A tracked mower's side plate stands upright beside a track beam, with a gap between them. This part ties the two together at three places a side.

Datum: the side plate's outer face, at the level of the beam's top.
- Plate and beam are 4 mm mild steel. The plate offers 142 mm of height above the datum.
- The beam's flat top runs from 37 to 167 mm out.
- Load: at worst one tie alone carries a track's 900 N, acting upward 102 mm out.
- The rubber track runs above the beam. Its inner edge is 37 mm out, and its guide horns, around 102 mm out, come down to 36 mm above the beam.
- Outdoors, in mud and wet grass.
- 1,200 a year.

The track leaves room for an L: a tall leg between plate and track, and a low foot under the horns. I cut it from 6 mm S235, which welds to both neighbours, and a laser needs no tool for it.

The leg is 136 mm high and 20 mm wide, which leaves 17 mm to the track's edge. The foot is 154 mm long and 13 mm high under the horns, 23 mm clear of them, and rises to 20 mm near its end.

The inner corner decides the strength. Where the beam's flat top begins, the load bends the rib with 900 N × 65 mm = 58.5 N m. A 36 mm corner radius makes the rib 18.4 mm deep there, so the stress is 173 MPa. At a bare 13 mm it would be 346 MPa, beyond the steel's 235 MPa yield.

The ribs are tumbled to take off the laser's edges, then welded and powder-coated with the chassis.

The part in build123d (millimetres):

```python
"""Beam rib. x runs outward from the side plate, y up from the beam's top."""

import math
from build123d import *

PLATE = 4
THICK = 6
TRACK_Y = 432
BEAM_TOP = 156
SIDE_Y = 326
RIB_TOP = 292


def outline(points):
    """A face through points (x, y) or (x, y, corner radius)."""
    corners = []
    for before, point, after in zip([points[-1], *points], points, [*points[1:], points[0]]):
        here = Vector(*point[:2])
        back, on = ((Vector(*p[:2]) - here).normalized() for p in (before, after))
        if len(point) == 2:
            corners.append([here])
            continue
        half = math.radians(back.get_angle(on)) / 2
        reach, rise = point[2] / math.tan(half), point[2] / math.sin(half) - point[2]
        corners.append([here + back * reach, here + (back + on).normalized() * rise, here + on * reach])
    with BuildSketch() as face:
        with BuildLine():
            for corner, following in zip(corners, [*corners[1:], corners[0]]):
                if len(corner) == 3:
                    ThreePointArc(*corner)
                Line(corner[-1], following[0])
        make_face()
    return face.sketch


top, tip = RIB_TOP - BEAM_TOP, TRACK_Y + 52 - SIDE_Y - PLATE
with BuildPart() as rib:
    with BuildSketch():
        add(outline([(0, 0), (tip, 0), (tip - 2, 20, 5), (tip - 20, 20, 5), (tip - 28, 13, 5), (20, 13, 36), (20, top, 16), (0, top)]))
    extrude(amount=THICK / 2, both=True)

result = rib.part
```
